This is the iron that sits under the magnets of an eight-pole servo rotor. It carries flux between neighbouring poles and passes the torque to the shaft. Two identical pieces stand end to end on one shaft, turned 7.5° to each other, and we build 20,000 motors a year.

The shaft's seat is ground to 22.04 mm. Eight magnets surround each piece. They are 24 mm long, with an inner face of radius 16.63 mm, and each spans 39.5° with radial edges 1.5 mm high. They are glued on, and must land at even pitch without a setting jig. The two rows must not overlap along the shaft. Peak torque is 7.2 N m for both pieces together. The rotor should be light, as it starts and stops all day.

The outline has eight small ribs and no change along its length, which suits pressing and sintering: 40,000 pieces come out with their ribs formed, and only the bore needs finishing.

The body is 33.2 mm across, 0.03 mm under the magnets for glue, and 24 mm long like them. Neighbouring magnets leave a gap of about 1.6 mm at their feet. A rib 1.3 mm wide stands in each gap with 0.15 mm on either side, and sets the pitch. At 0.8 mm high, it stays below the magnets' 1.5 mm edges.

The 22 mm bore is pressed onto the seat with 0.04 mm of interference, so no key or second slot angle is needed, and one piece serves both rows. With 120 GPa for sintered steel the pressure is about 67 MPa. At a friction of 0.1, that holds some 115 N m, far above the peak. Chamfers of 0.5 mm lead it on.

CAD program (CadQuery, mm):

```python
"""Rotor core."""

import cadquery as cq

LEAD_IN = 0.5
CORE_BORE = 22
POLES = 8
CORE_R = 16.6
ROW_L = 24
CORE_RIB = (1.3, 0.8)

ribs = (
    cq.Workplane("XY")
    .polarArray(CORE_R, 180 / POLES, 360, POLES)
    .rect(2 * CORE_RIB[1], CORE_RIB[0])
    .extrude(ROW_L)
    .edges("|Z")
    .fillet(0.3)
)

core = (
    cq.Workplane("XY")
    .circle(CORE_R)
    .circle(CORE_BORE / 2)
    .extrude(ROW_L)
    .edges("%CIRCLE")
    .edges(cq.selectors.RadiusNthSelector(0))
    .chamfer(LEAD_IN)
    .union(ribs)
)

result = core
```
